A hardened wrist pin floats endwise in the piston of a small two-stroke, and its ends must not score the cylinder. One of these parts goes on each end.

- Wrist pin: 3.94 mm outside, 13.7 mm long, with a 2.5 mm hole right through.
- Cylinder bore: 16.3 mm, unhardened steel. The wall opposite the pin's ends has no ports.
- The pin is pushed through the piston's 3.97 mm cross hole with both of these parts already on it.
- It must stay on at up to 14,000 rpm, in hot fuel with 20% castor oil.
- 40,000 a year.

Brass rubs on steel without scoring it, and at 40,000 a year a small button is best cold headed from wire, in C260. One blow forms head and shank.

The head is 3.7 mm across, so it follows the pin through the 3.97 mm hole. It is 0.9 mm thick: pin and two pads measure 15.5 mm in a 16.3 mm bore, which leaves the pin free to float. A flat face meets a curved wall near its rim, so the edge is rounded by 0.5 mm.

The shank is 2.5 mm long and 2.52 mm thick, knurled to grip in the pin's 2.5 mm hole. A 0.2 mm chamfer starts it straight.

CAD program (FreeCAD, mm):

```python
"""Pin pad."""

import FreeCAD as App
import Part
from FreeCAD import Vector

WRIST_PIN_HOLE = 2.5
PAD_D, PAD_T, PAD_ROUND, PAD_SHANK_D, PAD_SHANK_L, PAD_LEAD = 3.7, 0.9, 0.5, WRIST_PIN_HOLE + 0.02, 2.5, 0.2

pad = Part.makeCylinder(PAD_D / 2, PAD_T)
top_edges = [e for e in pad.Edges if abs(e.BoundBox.ZMin - PAD_T) < 1e-3 and abs(e.BoundBox.ZMax - PAD_T) < 1e-3]
pad = pad.makeFillet(PAD_ROUND, top_edges)

shank = Part.makeCylinder(PAD_SHANK_D / 2, PAD_SHANK_L - PAD_LEAD, Vector(0, 0, -PAD_SHANK_L + PAD_LEAD))
lead = Part.makeCone(PAD_SHANK_D / 2 - PAD_LEAD, PAD_SHANK_D / 2, PAD_LEAD, Vector(0, 0, -PAD_SHANK_L))

result = pad.multiFuse([shank, lead]).removeSplitter()
Part.show(result)
```
